A link in a walking robot's leg turns on a pin that passes through a hollow arm. Each side of the arm needs a plain bearing for that pin, which makes twelve a year.

Datum: the outer face of the arm's side plate.
- The plate and the wall behind it have a common reamed hole of 15 mm, 3 mm long in all. Up to 0.4 mm may stand out on the inside.
- The pin is a 7.98 mm aluminium journal, fixed in the link.
- The link's plate runs past, 2.8 mm outside the datum. The bearing must locate it sideways and must not be able to work out of its hole.
- Radial load: 400 N at most, when a servo stalls. The link swings to and fro through less than 90°.
- No grease, since hands and dust get at it.

Acetal runs dry on aluminium and turns easily, so no lubrication is needed. The spigot is 15.05 mm for a light press into the 15 mm hole. It is 3.2 mm long, so it uses the whole 3 mm seat.

A press fit in plastic can creep, and I don't rely on it. The 19 mm flange is 2.6 mm thick and fills the gap to the link's plate but for 0.2 mm. The bush therefore has nowhere to go, and the same face guides the link sideways.

The bore is 8.1 mm. Pressing can close it by about 0.05 mm, which still leaves the 7.98 mm pin free. It bears over about 5.2 mm between the chamfers, so 400 N gives 400 / (8 × 5.2) = 10 MPa, and only at stall. Spigot, seat and bore are turned in one set-up, to keep them in line.

The model, in CadQuery:

```python
"""Pivot bush. Its flange seats on the pivot plate, which is z = 0, and fills the room up to the link plate, so that it can't walk."""

import cadquery as cq

EDGE = 0.3  # chamfer at both ends of the bore
PLATE = 2
LINK_SPAN = 24.6  # between the plates of a link or thigh
PILOT_EDGE = 0.2
TUBE_W = 15
PIVOT_PLATE_Y = TUBE_W / 2 + PLATE
BUSH_D = 15
BUSH_L = 3.2
BUSH_PRESS = 0.05
BUSH_BORE = 8.1
BUSH_FLANGE_D, BUSH_PLAY = 19, 0.2
BUSH_FLANGE_T = LINK_SPAN / 2 - PIVOT_PLATE_Y - BUSH_PLAY

bush = (
    cq.Workplane("XY")
    .circle(BUSH_FLANGE_D / 2)
    .extrude(BUSH_FLANGE_T)
    .union(cq.Workplane("XY").circle((BUSH_D + BUSH_PRESS) / 2).extrude(-BUSH_L))
    .edges("<Z or >Z")
    .chamfer(PILOT_EDGE)
    .faces(">Z")
    .workplane()
    .cskHole(BUSH_BORE, BUSH_BORE + 2 * EDGE, 90)
    .faces("<Z")
    .workplane()
    .cskHole(BUSH_BORE, BUSH_BORE + 2 * EDGE, 90)
)

result = bush
```
